Operators read a valve's position from a marker on top of its stem. With the valve shut, the stem's top is 112 mm above the pipe's axis and has an M5 thread 13 mm deep; it rises 10 mm. The marker passes a 10 mm hole in the housing's roof and shows inside a clear cap, which narrows to 10.2 mm and has its inner roof at 174.2 mm. Windows in the steel guard round the cap run from 157 to 175 mm. It has to go in from above once the housing is closed, as nothing below can be reached. No wash water gets in, and the only load is the marker's own weight. We build 3,000 valves a year.

Colour matters most and strength hardly at all, so this is red acetal rod: the colour goes right through and can't wear off. The rod keeps its 8 mm diameter, which leaves 1 mm all round in both the roof hole and the cap. Only its ends are turned, which at this quantity saves a mould.

The top stands at 161 mm when shut, so 4 mm of red shows in the windows, and 14 mm when open. At full lift it stays 3.2 mm below the cap's roof.

An M5 foot screws into the stem, with a 2 mm relief under the shoulder so that the rod seats flat. A slot 1.2 mm wide and 2 mm deep in the top takes a screwdriver from above.

The model, in FreeCAD:

```python
"""Indicator."""

import FreeCAD as App
import Part
from FreeCAD import Vector

M5_RELIEF_D = 3.9
STEM_TOP_Z = 112
FINE_RELIEF_W = 2
INDICATOR_D, INDICATOR_TOP_Z, INDICATOR_THREAD_D, INDICATOR_THREAD_L = 8, 161, 5, 12
INDICATOR_SLOT = (1.2, 2)  # width and depth, for a 1.2 x 6.5 screwdriver


def driver_slot(size, d, top):
    """A screwdriver slot across the top end of a round."""
    width, depth = size
    return Part.makeBox(width, 2 * d, depth, Vector(-width / 2, -d, top - depth))


bottom_z = STEM_TOP_Z - INDICATOR_THREAD_L
thread = Part.makeCylinder(INDICATOR_THREAD_D / 2, INDICATOR_THREAD_L - FINE_RELIEF_W, Vector(0, 0, bottom_z))
relief = Part.makeCylinder(M5_RELIEF_D / 2, FINE_RELIEF_W, Vector(0, 0, STEM_TOP_Z - FINE_RELIEF_W))
rod = Part.makeCylinder(INDICATOR_D / 2, INDICATOR_TOP_Z - STEM_TOP_Z, Vector(0, 0, STEM_TOP_Z))
indicator = thread.fuse(relief).fuse(rod)

end_edges = [
    e for e in indicator.Edges
    if min(abs(e.CenterOfMass.z - z) for z in (bottom_z, INDICATOR_TOP_Z)) < 1e-4
]
indicator = indicator.makeChamfer(0.5, end_edges)
indicator = indicator.cut(driver_slot(INDICATOR_SLOT, INDICATOR_D, INDICATOR_TOP_Z))

result = indicator
Part.show(result)
```
